A benchtop vacuum oven needs a frame for its chamber, door and controls; 500 a year. Datum: front face's bottom centre; x right, y back, z up, mm.

- Hot chamber flange, 229 square, passes through the front at x/z −34.5/185.5, touching nothing.
- Front, x/z: lamp 14 mm, 171/338.5; 6 mm spindles, 171/276 and 171/205, between M4 screws 28 apart (upper pair upright, lower level); 14 mm necks, 124.5/80, 195.5/80, 124.5/43.5, 195.5/43.5, 160/106.5; M4 catches, 90/140.5, 90/230.5; M4 hinge screws, −160.75/99, −160.75/184, −160.75/269, into a tapped plate.
- Floor, x/y: M5 feet, ±202/23, ±202/377; M5 chamber screws, −199.5/56, 130.5/56, −199.5/271, 130.5/271; M2.5 terminal strip, 152/305, 168/305.
- Rear, y 400, x/z: M16 gland, 165/24; M12 fuse holder, 203/24; M4 clip, 104/32; back panel, ±150/46.
- Cover, 453.2 wide inside, rests at z 367; side screws, y/z 60/13, 340/13.
- Two flat 1.5 mm steel stays, spot welded inside at x ±224.5, each slanting from the skirt at y 220 to 260 up to the front's side return at z 220 to 260.
- Cover and back panel use 3.5 mm tapping screws.
- Carries 32 kg, including a 3.1 kg door.

The chamber stands on the floor but comes out through the front, so those two faces must stay in line. I fold front, floor and rear sill from one blank of 1.5 mm DC01 steel, laser cut and powder coated. The opening is 233 mm square, which leaves 2 mm round the hot flange.

A flat sheet with so large a hole would flex whenever the door is pulled. The front therefore has 18 mm returns along its top and sides, and the floor has 22 mm skirts. The skirts start 1 mm behind the front's returns, so the folds do not collide. They also take the cover's screws, in 2.8 mm pilot holes. Returns and skirts don't meet, though, so by themselves they would leave the front to hinge on some 20 mm of plain sheet at its foot: the door's two 25 N magnets, pulling at z 185.5, would draw it about 1.3 mm forward there. The two welded stays tie the returns to the skirts and keep the front upright. A width of 452 mm gives the cover 0.6 mm of play a side.

The sill rises to 54 mm, which fits the gland and fuse holder with the back panel's screws above them. Every fold has a 1.5 mm inside radius, so one set of tools does them all.

The part in CadQuery (millimetres):

```python
"""Chassis. Front panel, floor and rear sill, folded from one blank."""

import cadquery as cq

WIDTH, HEIGHT = 452, 367
DEPTH, SILL, LIP, SKIRT = 400, 54, 18, 22
T = 1.5
BEND_R = 1.5
FOOT_H = 16
FOOT_X = 202
FOOT_Y = 23
CLEAR = {2.5: 2.9, 3: 3.4, 4: 4.5, 5: 5.5}
PILOT = 2.8
FEET = [(s * FOOT_X, y) for y in (FOOT_Y, DEPTH - FOOT_Y) for s in (-1, 1)]
SIDE_SCREWS = [(y, 13) for y in (60, DEPTH - 60)]
BACK_SCREWS = [(s * x, z) for x, z in ((150, SILL - 8), (WIDTH / 2 - 11, 205), (150, HEIGHT - 11)) for s in (-1, 1)]
CX, CZ = -34.5, 201.5
ROOM = 203
ROOM_R = 5
FLANGE = 229
FLANGE_GAP = 2
SUPPORT_YS = (40, 255)
PAD_X = 165
PAD_Y = 16
DOOR = 265
CATCH_X = 124.5
CATCH_ZS = (-45, 45)
LEAF_T = 2
PIN_D = 8
PIN_PLAY = 0.3
SWAGE = 0.6
HINGE_L = 254
HINGE_Z = 73
KNUCKLE_R = (PIN_D + PIN_PLAY) / 2 + LEAF_T
HINGE_X = CX - DOOR / 2 - KNUCKLE_R - SWAGE
HINGE_SCREWS = [(13, HINGE_L / 2 + k * 85) for k in (-1, 0, 1)]
CONTROL_X, LAMP_Z, STAT_Z, REG_Z = 171, 354.5, 292, 221
SPINDLE_HOLE = 10
CONTROL_SCREWS = (-14, 14)
LAMP_BARREL = 14
GAUGE_X, GAUGE_Z, VALVE_Z, BARB_Z, VALVE_SPAN = 160, 122.5, 96, 59.5, 71
VALVE_XS = (GAUGE_X - VALVE_SPAN / 2, GAUGE_X + VALVE_SPAN / 2)
NECK_D = 14
CORD_X = 165
FUSE_X = 203
ENTRY_Z = 40
CORD_HOLE = 16.2
FUSE_HOLE = 12.2
STRIP_X, STRIP_Y, STRIP_PITCH = 160, 305, 8
SILL_CLIP = (104, 48)

bend = T + BEND_R


def folded(plane, outer, inner, start, end):
    """Sheet between its outer and inner lines, with rounded bends, from start to end off the plane."""
    base = cq.Workplane(plane).workplane(offset=start)
    sheet = base.polyline(outer + inner[::-1]).close().extrude(end - start)
    for line, radius in ((outer, bend), (inner, BEND_R)):
        for x, y in line[1:-1]:
            middle = base.plane.toWorldCoords((x, y, (end - start) / 2)).toTuple()
            sheet = sheet.edges(cq.selectors.NearestToPointSelector(middle)).fillet(radius)
    return sheet


def channel(width, leg, inset=0):
    """One side of a U: its outer line, or its inner line when inset by the thickness."""
    x = width / 2 - inset
    return [(-x, leg), (-x, inset), (x, inset), (x, leg)]


def pierce(plane, origin, d, places):
    """Pins for round holes through a sheet whose face lies on the plane."""
    return cq.Workplane(plane, origin=origin).pushPoints(places).circle(d / 2).extrude(T, both=True)


profile = folded(
    "YZ",
    [(LIP, HEIGHT), (0, HEIGHT), (0, 0), (DEPTH, 0), (DEPTH, SILL)],
    [(LIP, HEIGHT - T), (T, HEIGHT - T), (T, T), (DEPTH - T, T), (DEPTH - T, SILL)],
    bend - WIDTH / 2, WIDTH / 2 - bend,
)
front_lips = folded("XY", channel(WIDTH, LIP), channel(WIDTH, LIP, T), bend, HEIGHT - bend)
skirts = folded("XZ", channel(WIDTH, SKIRT), channel(WIDTH, SKIRT, T), bend - DEPTH, -LIP - 1)
chassis = profile.union(front_lips).union(skirts)

# A square opening whose corners are concentric with the chamber's
front = (0, 0, -FOOT_H)
opening = FLANGE + 2 * FLANGE_GAP
chassis = chassis.cut(
    cq.Workplane("XZ", origin=front)
    .center(CX, CZ)
    .rect(opening, opening)
    .extrude(-T)
    .edges("|Y")
    .fillet(ROOM_R + (opening - ROOM) / 2)
)

# Front panel
for d, places in (
    (LAMP_BARREL + 0.2, [(CONTROL_X, LAMP_Z)]),
    (SPINDLE_HOLE, [(CONTROL_X, z) for z in (STAT_Z, REG_Z)]),
    (CLEAR[4], [(CONTROL_X, STAT_Z + s) for s in CONTROL_SCREWS]
     + [(CONTROL_X + s, REG_Z) for s in CONTROL_SCREWS] + [(CX + CATCH_X, CZ + z) for z in CATCH_ZS]),
    (NECK_D + 0.3, [(x, z) for x in VALVE_XS for z in (VALVE_Z, BARB_Z)] + [(GAUGE_X, GAUGE_Z)]),
    (CLEAR[4], [(HINGE_X + x, HINGE_Z + z) for x, z in HINGE_SCREWS]),
):
    chassis = chassis.cut(pierce("XZ", front, d, places))

# Rear sill
rear = (0, DEPTH, -FOOT_H)
chassis = (
    chassis
    .cut(pierce("XZ", rear, CORD_HOLE, [(CORD_X, ENTRY_Z)]))
    .cut(pierce("XZ", rear, FUSE_HOLE, [(FUSE_X, ENTRY_Z)]))
    .cut(pierce("XZ", rear, CLEAR[4], [SILL_CLIP]))
    .cut(pierce("XZ", (0, DEPTH, 0), PILOT, BACK_SCREWS))
)

# Floor
pads = [(CX + s * PAD_X, y + PAD_Y) for y in SUPPORT_YS for s in (-1, 1)]
strip = [(STRIP_X + s * STRIP_PITCH, STRIP_Y) for s in (-1, 1)]
chassis = (
    chassis
    .cut(pierce("XY", (0, 0, 0), CLEAR[5], FEET + pads))
    .cut(pierce("XY", (0, 0, 0), CLEAR[2.5], strip))
)

# Skirts
for s in (-1, 1):
    chassis = chassis.cut(pierce("YZ", (s * WIDTH / 2, 0, 0), PILOT, SIDE_SCREWS))

result = chassis
```
